- Holds the gearing and output bearing that turn a robot's tool, under its wrist.
- Datum: the wrist's flat underside and the tool axis; heights up are positive.
- Wrist: 78 mm bore, 19 mm deep; six M5 threads on a 92 mm circle.
- Fixed gear ring: 70 mm outside, seat at +7, twelve M3 on 62 mm.
- Turning inside: a gear cup of 50.8 mm diameter down to -14, then a hub shoulder of 58 mm down to -19.
- Crossed roller bearing: 80 mm outside, from -19 to -32. Its split outer ring must always be clamped.
- Retaining ring below: 80 mm spigot, 4 mm long, with an O-ring round it that seals in this part's bore. Long M5 screws pass through it and this part into the wrist.
- Load: 240 N down; 800 N sideways at -220, the payload's centre, when the arm hits its stop.
- Holds grease, with an outlet at -11. Oil mist outside.
- 300 a year.

Gear ring, bearing and wrist bore must share one axis, and every surface is round. Turning from bar in two chuckings gives that. The worst moment at the wrist joint is 800 N x 220 mm = 176 N m, about 2 MPa there, so 6061-T6 is strong enough and saves weight at the arm's end.

A 10 mm spigot centres the part in the wrist, with an O-ring in a groove round it. The gear ring sits 3 mm deep in its top. The bore is 53 mm round the gear cup and opens to 68 mm round the hub. That leaves a shoulder 6 mm wide above the bearing.

The lower face is at -35.6, or 3.6 mm past the bearing. The retaining ring's 4 mm spigot therefore always meets the bearing first and stands 0.4 mm off the housing. The foot is 105 mm across. Between the 5.5 mm screw holes and the bearing seat 3.2 mm of wall remains. An M6 side hole lets grease out.

CAD program (CadQuery, mm):

```python
"""Tool housing. z runs up the tool axis; z = 0 lies 28 above the wrist's underside, the brief's datum."""

import math
import cadquery as cq

PITCH = {3: 0.5, 4: 0.7, 5: 0.8, 6: 1, 8: 1.25, 10: 1.5, 12: 1.75, 16: 2}
TAP_DRILL = {3: 2.5, 4: 3.3, 5: 4.2, 6: 5, 8: 6.8, 10: 8.5, 12: 10.2, 16: 14}
CLEARANCE = {3: 3.4, 4: 4.5, 5: 5.5, 6: 6.6, 8: 9, 10: 11, 12: 13.5, 16: 17.5}
DRILL_POINT = 140
CLOSE = 0.02  # off a spigot that centres a motor, a gear or a pivot
LEAD_IN = 0.5
WRIST_BOTTOM = -28
SPLINE_D = 70
SPLINE_CIRCLE = 62
SPLINE_SCREWS = 12
SPLINE_Z = -21
CUP_D = 50.8
ROLLER, ROLLER_Z = (50, 80, 13), -60
HOUSING_D, HOUSING_NECK_D, HOUSING_FOOT_D, HOUSING_SPIGOT, HOUSING_CIRCLE = 116, 100, 105, 78, 92
HOUSING_TOP = SPLINE_Z + 3
RING_SPIGOT = 4
NIP = 0.4  # the retaining ring stands so far off the housing, and always clamps the bearing
SPIGOT_GROOVE = (75.7, 2, 5)
T_DRAIN_Z = -39


def turned(*outline):
    """The solid that an outline of (radius, z) sweeps about z."""
    return cq.Workplane("XZ").polyline(outline).close().revolve(360, (0, 0, 0), (0, 1, 0))


def point_length(d, angle=DRILL_POINT):
    return d / 2 / math.tan(math.radians(angle / 2))


def tap(size, depth):
    """Blind threads, drilled three pitches deeper."""
    r, end = TAP_DRILL[size] / 2, -depth - 3 * PITCH[size]
    return turned((0, 0), (size / 2, 0), (size / 2, -depth), (r, -depth), (r, end), (0, end - point_length(2 * r)))


ROLLER_TOP = ROLLER_Z + ROLLER[2]
HOUSING_BOTTOM = ROLLER_Z - RING_SPIGOT + NIP

spigot, neck, r = (HOUSING_SPIGOT - CLOSE) / 2, HOUSING_NECK_D / 2, HOUSING_D / 2
housing = turned(
    (0, HOUSING_TOP),
    (spigot - LEAD_IN, HOUSING_TOP),
    (spigot, HOUSING_TOP - LEAD_IN),
    (spigot, WRIST_BOTTOM),
    (neck, WRIST_BOTTOM),
    (neck, WRIST_BOTTOM - 3),
    (r - 3, WRIST_BOTTOM - 3),
    (r, WRIST_BOTTOM - 6),
    (r, WRIST_BOTTOM - 15),
    (HOUSING_FOOT_D / 2, ROLLER_Z + 7),
    (HOUSING_FOOT_D / 2, HOUSING_BOTTOM),
    (0, HOUSING_BOTTOM),
)

floor, wide, land = SPIGOT_GROOVE
groove = (
    cq.Workplane("XY", origin=(0, 0, HOUSING_TOP - land - wide))
    .circle(HOUSING_SPIGOT / 2)
    .circle(floor / 2)
    .extrude(wide)
)

# spline seat, cup clearance, relief and bearing seat, from the top down
spline, cup, relief, seat = SPLINE_D / 2, CUP_D / 2 + 1.1, (ROLLER[1] - 12) / 2, ROLLER[1] / 2
bores = turned(
    (0, HOUSING_TOP),
    (spline + LEAD_IN, HOUSING_TOP),
    (spline, HOUSING_TOP - LEAD_IN),
    (spline, SPLINE_Z),
    (cup, SPLINE_Z),
    (cup, ROLLER_TOP + 6),
    (relief, ROLLER_TOP + 6),
    (relief, ROLLER_TOP),
    (seat, ROLLER_TOP),
    (seat, HOUSING_BOTTOM + LEAD_IN),
    (seat + LEAD_IN, HOUSING_BOTTOM),
    (0, HOUSING_BOTTOM),
)

thread = tap(3, 10).val()
spline_taps = (
    cq.Workplane("XY", origin=(0, 0, SPLINE_Z))
    .polarArray(SPLINE_CIRCLE / 2, 0, 360, SPLINE_SCREWS)
    .eachpoint(lambda loc: thread.moved(loc), True)
)

screw_holes = (
    cq.Workplane("XY", origin=(0, 0, HOUSING_BOTTOM))
    .polarArray(HOUSING_CIRCLE / 2, 0, 360, 6)
    .circle(CLEARANCE[5] / 2)
    .extrude(40)
)

drain_seat = cq.Workplane("XZ", origin=(0, HOUSING_D / 2, T_DRAIN_Z))
drain = drain_seat.circle(TAP_DRILL[6] / 2).extrude(35)  # grease outlet
drain_thread = drain_seat.circle(6 / 2).extrude(9, combine=False)

result = (
    housing.cut(groove)
    .cut(bores)
    .cut(spline_taps)
    .cut(screw_holes)
    .cut(drain)
    .cut(drain_thread)
)
```
